Each side of a tracked mower has one main member that joins its wheels to the frame. Distances are in mm from the front mounting bolt, positive rearward.

- Three M16 bolts at 0, 321 and 481 pass through it sideways into the frame. Each runs in a spacer of 29.8 diameter.
- At the front, a 50 × 50 tube that carries the front idler slides in it. Its guide plate sits at -295. The tube's rear end comes back to -77.
- The rear idler's fork joins it at 563.
- The roller carrier joins it below, two spring guides above, at -10 and 104.
- Its axis is 247 above the ground.
- Loads: 3.7 kN upward at the front idler, at -590. On a cross slope, 6 kN sideways at the ground, spread from -347 to 513.
- Mud, stones and water. 500 a year.

A 60 × 60 × 4 mm square tube in S355 is beam and slide housing in one: its 52 mm inside takes the 50 mm tube. It is sawn to 858 mm, from guide plate to rear fork, and drilled. The weld bead inside a stock tube can stand 2 mm high, which is all the play there is, so it is ground flush over the front 230 mm, where the 50 mm tube slides.

The three bolt stations are 30 mm holes through both walls, for the spacers. The first one is the critical section:
- Idler load: 3.7 kN × 590 mm on 13,900 mm³ gives about 157 MPa.
- Side load ahead of it: 7 N/mm × 347² / 2 on 8,200 mm³ gives 51 MPa.

The side force at the ground also twists the beam by 6 kN × 247 mm = 1.5 kN m. In a closed tube that makes 1.5 × 10⁶ / (2 × 56² × 4) = 60 MPa. An open channel would be far weaker in twist. S355 covers these loads together.

A spare 17.5 mm hole lies 160 mm behind the first bolt.

The part in build123d (millimetres):

```python
"""Beam. It runs rearward along z from its front end, with x up; the front bolt is at z = 295. The constants give places from a point 63 behind that bolt."""

from build123d import *

CLEAR = {3: 3.4, 4: 4.5, 5: 5.5, 6: 6.6, 8: 9, 10: 11, 12: 13.5, 16: 17.5}  # clearance holes
BEAM = 60
BEAM_WALL = 4
BEAM_FRONT = -358
BEAM_REAR = 500
BEAM_BOLTS, BEAM_SPARE_HOLE, SLEEVE_D = (-63, 258, 418), 97, 30


def rod(start, way, d, length, mode=Mode.ADD):
    """A cylinder that runs from a point along a direction."""
    with Locations(Plane(start, z_dir=way)):
        Cylinder(d / 2, length, align=(Align.CENTER, Align.CENTER, Align.MIN), mode=mode)


def make_box_tube(w, h, wall, length, corner=None):
    """Hollow section along z, from 0; cold-formed, unless its corner radius is given."""
    corner = corner or 2 * wall
    with BuildPart() as tube:
        with BuildSketch():
            RectangleRounded(w, h, corner)
            RectangleRounded(w - 2 * wall, h - 2 * wall, corner - wall, mode=Mode.SUBTRACT)
        extrude(amount=length)
    return tube.part


with BuildPart() as beam:
    add(make_box_tube(BEAM, BEAM, BEAM_WALL, BEAM_REAR - BEAM_FRONT))
    for x, d in [(BEAM_SPARE_HOLE, CLEAR[16]), *[(x, SLEEVE_D) for x in BEAM_BOLTS]]:
        rod((0, -BEAM, x - BEAM_FRONT), (0, 1, 0), d, 2 * BEAM, Mode.SUBTRACT)

result = beam.part
```
